Closing the back of a 56.4 mm square stepper motor, this bell holds the rear bearing. Measured rearward from the stator's end face, it registers in a 35 H6 bore, stops a 22 × 7 mm bearing's outer ring at 7.25 mm under 39 N sideways and 47 N rearward (63 N while the bearings' preload is set), passes a 7.6 mm shaft, and takes M3 screws from both ends on four shared axes, 16 mm right and 25.6 mm up seen from the rear and every quarter turn on. It clears a wiring board 24.6 mm wide, its front face at 7.5 mm, from 6.3 mm to 9.7 mm with its joints and 19.6 to 25.2 mm above the axis, centres the encoder housing at 11.5 mm by its octagonal room, 51 mm across flats, holds the encoder board, which has a 12.4 mm centre hole, at 13.5 mm by M2.5 screws at R21 (45°, 135°, 270°), and seats a hood 27.9 mm above the axis on M2 screws (11.3 mm either side, at 5.1 mm), which clamps two 6.2 mm cables, 7 mm apart and 32.1 mm up, from 6.1 to 7.6 mm; yearly need 20,000.

Alignment comes first: a 34.99 mm spigot, 1.8 mm high, is turned together with the 22.01 mm bearing seat. The seat ends in a shoulder relieved to 18 mm, so it touches only the outer ring and fixes the shaft's place. The shaft's hole is 8.8 mm, which leaves 0.6 mm all round.

Most of the rest is cast to shape in A380: the end turns' room, a window 26 mm wide right through the wall for the wiring board, and three standoffs 2 mm high for the encoder board.

The four M3 threads run through the full 11.5 mm, so screws from both ends share them. On top, the hood's seat is milled at 27.9 mm round a cast ridge. The ridge stands 1.6 mm high and bites 0.5 mm into both jackets. A slot behind it leads the power cores down.

The part in build123d (millimetres):

```python
"""Rear bell."""

from functools import cache
from math import atan2, cos, degrees, hypot, radians, sin, tan
from build123d import *

FLANGE = 57.15
FRAME, SCALLOP, SCALLOP_R, EAR_R = 56.4, 18.7, 5, 2.2
BELL_L, HOUSING_L = 11.5, 18.5
TIE_X = -16
TIE_Y = 25.6
TIE_SCREW = (3, 48)
HOOD_SCREW = (2, 8)
BOARD_SCREW = (2.5, 6)
STOCK, LEAD_IN = 0.5, 0.3
BODY_DRAFT = 1
CORE_DRAFT = 3
PARTING_BAND = 0.9
CAST_R = 0.6
ROOM, ROOM_R, ROOM_DEPTH = 51.8, 1.5, 8.6  # octagon for the end turns, across flats
BOSS_D, RING_BORE, RING_D = 26.4, 32.4, 37  # bearing boss and register ring
SPIGOT_H, SPIGOT_RELIEF = 1.8, 0.3  # bears in three sheets; its root radius lies behind the joint face
SHOULDER_D, SHOULDER_DEPTH, SHAFT_HOLE_D = 18, 0.7, 8.8  # behind the rear bearing; the hole is wider than the journal
LIP_D, LIP_W, LIP_H = 50.7, 1.6, 1.2  # centres the housing
WINDOW_W, WINDOW_FLOOR = 26, 19.2  # keeps the rear bell clear of the termination board and its joints
SLOT_W = 14
SLOT_FLOOR = 23
SHEET_T, STATOR_SHEETS = 0.5, 66
STACK_L = STATOR_SHEETS * SHEET_T
POLES = 8
BORE_D = 35
POLE_ANGLE = 360 / POLES
CORE_SHEETS = 26
CORE_L = CORE_SHEETS * SHEET_T
MAGNET_T = 2
SPACER_L = 2.75
BEARING_D = 22
BEARING_W = 7
SEAT_D, SPIGOT_D = BEARING_D + 0.01, BORE_D - 0.01  # the outer rings slide in their seats; the spigot enters the stator
HOOD_W = 29
HOOD_L = 29.9
HOOD_SCREW_X = 11.3
HOOD_SCREW_YS = (5, 21.1)
HOOD_SEAT, HOOD_SEAT_W = 27.9, HOOD_W + 0.4
CABLE_D = 6.2
CABLE_H = 4.2
CLAMP_FROM = 6
CLAMP_TO = 7.5
CLAMP_BITE = 0.5
RIDGE_W = 12
LAND_W = 13.4
RIDGE_H = CABLE_H - CABLE_D / 2 + CLAMP_BITE
BOARD_SCREW_R, BOARD_SCREW_ANGLES, STANDOFF_D, STANDOFF_H = 21, (45, 135, 270), 6, 2
COLLAR_D, COLLAR_H = 12.4, 3.2
STACK_END = BELL_L + STACK_L
BODY_END = STACK_END + BELL_L
ROTOR_START = BELL_L + (STACK_L - 2 * CORE_L - MAGNET_T) / 2
MAGNET_START = ROTOR_START + CORE_L
ROTOR_END = MAGNET_START + MAGNET_T + CORE_L
REAR_BEARING = ROTOR_END + SPACER_L
SEAT_DEPTH = REAR_BEARING + BEARING_W - STACK_END
HOOD_START = BODY_END + HOUSING_L - HOOD_L
REAR_PARTING = BELL_L - PARTING_BAND
RING_TIP, CORED_R = -SPIGOT_H, SEAT_D / 2 - 0.4
RIDGE_FROM, RIDGE_TO = HOOD_START + CLAMP_FROM - STACK_END, HOOD_START + CLAMP_TO - STACK_END
BASE = (Align.CENTER, Align.CENTER, Align.MIN)
HANG = (Align.CENTER, Align.CENTER, Align.MAX)


def polar(radius, angle):
    return radius * cos(radians(angle)), radius * sin(radians(angle))


def turned(point, angle):
    return polar(hypot(*point), degrees(atan2(point[1], point[0])) + angle)


def lean(height, angle):
    return height * tan(radians(angle))


def mirrored(points):
    return [(-x, y) for x, y in points]


TIES = [turned((TIE_X, TIE_Y), 90 * k) for k in range(4)]
BOARD_SCREWS = [polar(BOARD_SCREW_R, angle) for angle in BOARD_SCREW_ANGLES]
REAR_HOOD_Z = HOOD_START + HOOD_SCREW_YS[0] - STACK_END


def rounded_outline(corners, z=0):
    """A closed sketch at height z through corners (x, y, radius)."""
    with BuildSketch(Plane.XY.offset(z)) as outline:
        Polygon(*[c[:2] for c in corners], align=None)
        for radius in sorted({c[2] for c in corners} - {0}):
            spots = [c[:2] for c in corners if c[2] == radius]
            fillet([v for v in outline.vertices() if any(hypot(v.X - x, v.Y - y) < 1e-4 for x, y in spots)], radius)
    return outline.sketch


def revolved_section(points):
    """A half section through (radius, z) or (radius, z, corner radius), to be revolved about z."""
    with BuildSketch(Plane.XZ) as section:
        add(rounded_outline([(*point, 0)[:3] for point in points]))
    return section.sketch


def frame_corners(grow=0):
    """The square with scalloped corners, which leave room for the mounting screws."""
    side, step = FRAME / 2 + grow, SCALLOP + grow
    quarter = [(side, step, EAR_R + grow), (step, step, SCALLOP_R - grow), (step, side, EAR_R + grow)]
    return [(*turned(c[:2], 90 * k), c[2]) for k in range(4) for c in quarter]


def octagon_corners(across, radius):
    return [(*polar(across / 2 / cos(radians(POLE_ANGLE / 2)), POLE_ANGLE * (k + 0.5)), radius) for k in range(POLES)]


def bell_room():
    """The room for the end turns, round the bearing boss and the register ring."""
    spread = lean(ROOM_DEPTH + STOCK, CORE_DRAFT)
    with BuildPart() as room:
        extrude(rounded_outline(octagon_corners(ROOM + 2 * lean(STOCK, CORE_DRAFT), ROOM_R), -STOCK), ROOM_DEPTH + STOCK, taper=CORE_DRAFT)
        fillet(room.edges().group_by(Axis.Z)[-1], CAST_R)
    with BuildPart() as hub:
        groove, foot = ROOM_DEPTH - 1, RING_D / 2 + spread
        revolve(revolved_section([
            (0, -STOCK), (BOSS_D / 2, -STOCK), (BOSS_D / 2 + lean(groove, CORE_DRAFT), groove, CAST_R),
            (RING_BORE / 2 - lean(groove - RING_TIP, CORE_DRAFT), groove, CAST_R), (RING_BORE / 2, RING_TIP),
            (RING_D / 2 - lean(SPIGOT_H, CORE_DRAFT), RING_TIP), (foot, ROOM_DEPTH, CAST_R), (foot + 1, ROOM_DEPTH),
            (foot + 1, ROOM_DEPTH + 0.2), (0, ROOM_DEPTH + 0.2)]), Axis.Z)
    return room.part, hub.part


def register_section():
    """What is turned off a bell to leave its joint face and the spigot that enters the stator's bore."""
    spigot = SPIGOT_D / 2
    return revolved_section([
        (0, 0), (BOSS_D / 2 + 1.5, 0), (BOSS_D / 2 + 1.5, -SPIGOT_H), (spigot - LEAD_IN, -SPIGOT_H), (spigot, LEAD_IN - SPIGOT_H),
        (spigot, SPIGOT_RELIEF), (RING_D / 2 + 1, SPIGOT_RELIEF), (RING_D / 2 + 1, 0), (FLANGE, 0), (FLANGE, -3), (0, -3)])


def terminal_corners(width, floor, across):
    """The top of an octagon, cut off at both sides and below: the termination board, and the window round it."""
    top = across / 2
    right = [(width / 2, floor, 1), (width / 2, hypot(top, top) - width / 2, 1), (lean(top, POLE_ANGLE / 2), top, ROOM_R)]
    return right + [(-x, y, radius) for x, y, radius in right[::-1]]


def core_slot():
    """The power cores' way up to the hood, behind the cable clamp and open to the rear.."""
    with BuildPart() as slot:
        with BuildSketch(Plane.XY.offset(RIDGE_TO)):
            with Locations((0, SLOT_FLOOR)):
                RectangleRounded(SLOT_W, SLOT_W, 1, align=(Align.CENTER, Align.MIN))
        extrude(amount=BELL_L + STANDOFF_H - RIDGE_TO, taper=-CORE_DRAFT)
    return slot.part


@cache
def rear_bell_casting():
    """The rear bell as it leaves the die."""
    room, hub = bell_room()
    widest = rounded_outline(frame_corners(lean(REAR_PARTING, BODY_DRAFT)), REAR_PARTING)
    core_top = SEAT_DEPTH - 0.4
    with BuildPart() as bell:
        extrude(widest, -REAR_PARTING - STOCK, taper=BODY_DRAFT)
        extrude(widest, PARTING_BAND, taper=CORE_DRAFT)
        add(room, mode=Mode.SUBTRACT)
        add(hub)
        # Lip for the housing; collar and standoffs for the encoder board
        edge = lean(LIP_H, CORE_DRAFT)
        revolve(revolved_section([
            (LIP_D / 2, BELL_L), (LIP_D / 2 - edge, BELL_L + LIP_H - LEAD_IN), (LIP_D / 2 - edge - LEAD_IN, BELL_L + LIP_H),
            (LIP_D / 2 - LIP_W + edge, BELL_L + LIP_H), (LIP_D / 2 - LIP_W, BELL_L)]), Axis.Z)
        revolve(revolved_section([
            (0, BELL_L - 0.2), (COLLAR_D / 2 + 1, BELL_L - 0.2), (COLLAR_D / 2 + 1, BELL_L), (COLLAR_D / 2, BELL_L, CAST_R),
            (COLLAR_D / 2 - lean(COLLAR_H, CORE_DRAFT), BELL_L + COLLAR_H), (0, BELL_L + COLLAR_H)]), Axis.Z)
        with Locations((0, 0, BELL_L)), Locations(*BOARD_SCREWS):
            Cone(STANDOFF_D / 2, STANDOFF_D / 2 - lean(STANDOFF_H, CORE_DRAFT), STANDOFF_H, align=BASE)
        # Cored bearing pocket with its relief, and the shaft's hole
        revolve(revolved_section([
            (0, -STOCK), (CORED_R, -STOCK), (CORED_R - lean(core_top + STOCK, 2), core_top), (SHOULDER_D / 2, core_top),
            (SHOULDER_D / 2 - 0.1, SEAT_DEPTH + SHOULDER_DEPTH), (SHAFT_HOLE_D / 2 + lean(3, CORE_DRAFT), SEAT_DEPTH + SHOULDER_DEPTH),
            (SHAFT_HOLE_D / 2, REAR_PARTING), (SHAFT_HOLE_D / 2 + lean(4, CORE_DRAFT), BELL_L + COLLAR_H), (0, BELL_L + COLLAR_H)]), Axis.Z, mode=Mode.SUBTRACT)
        # Window for the termination board, drafted both ways from the parting
        window = rounded_outline(terminal_corners(WINDOW_W, WINDOW_FLOOR, ROOM - 2 * lean(REAR_PARTING, CORE_DRAFT)), REAR_PARTING)
        extrude(window, ROOM_DEPTH - 1 - REAR_PARTING, taper=-CORE_DRAFT, mode=Mode.SUBTRACT)
        extrude(window, PARTING_BAND + STANDOFF_H, taper=-CORE_DRAFT, mode=Mode.SUBTRACT)
        # Ridge of the cable clamp, on the closed wall that also backs the cables' rubber grommet, in front of the ridge
        with BuildSketch(Plane.XY.offset(RIDGE_TO)):
            with Locations((0, HOOD_SEAT + RIDGE_H)):
                RectangleRounded(RIDGE_W, 2 * RIDGE_H, 0.5, align=(Align.CENTER, Align.MAX))
        extrude(amount=RIDGE_FROM - RIDGE_TO, taper=2 * CORE_DRAFT)
        add(core_slot(), mode=Mode.SUBTRACT)
    return bell.part


def hood_seat(length, screw_z, land_from=None):
    """What is milled off the bell's top: the hood's seat and two M2 holes; a land may stay for the clamp's ridge."""
    with BuildPart() as seat:
        with Locations((0, HOOD_SEAT, -1)):
            Box(HOOD_SEAT_W, 2, length + 2, align=(Align.CENTER, Align.MIN, Align.MIN))
        if land_from:
            with Locations((0, HOOD_SEAT, land_from)):
                Box(LAND_W, 2, length, align=(Align.CENTER, Align.MIN, Align.MIN), mode=Mode.SUBTRACT)
        with BuildSketch(Plane.XZ.offset(-HOOD_SEAT)):
            with Locations((-HOOD_SCREW_X, screw_z), (HOOD_SCREW_X, screw_z)):
                Circle(HOOD_SCREW[0] / 2)
        extrude(amount=5.5)
    return seat.part


with BuildPart() as bell:
    add(rear_bell_casting())
    revolve(register_section(), Axis.Z, mode=Mode.SUBTRACT)
    # Bearing seat; its shoulder touches the outer ring only
    revolve(revolved_section([(0, 0), (SEAT_D / 2 + LEAD_IN, 0), (SEAT_D / 2, LEAD_IN), (SEAT_D / 2, SEAT_DEPTH), (0, SEAT_DEPTH)]), Axis.Z, mode=Mode.SUBTRACT)
    # M3 through: tie screws enter from the front and housing screws from the back
    with Locations(*mirrored(TIES)):
        Cylinder(TIE_SCREW[0] / 2, BELL_L, align=BASE, mode=Mode.SUBTRACT)
    with Locations((0, 0, BELL_L + STANDOFF_H)), Locations(*BOARD_SCREWS):
        Cylinder(BOARD_SCREW[0] / 2, BELL_L + STANDOFF_H - ROOM_DEPTH, align=HANG, mode=Mode.SUBTRACT)
    add(hood_seat(BELL_L, REAR_HOOD_Z, RIDGE_FROM), mode=Mode.SUBTRACT)

result = bell.part
```
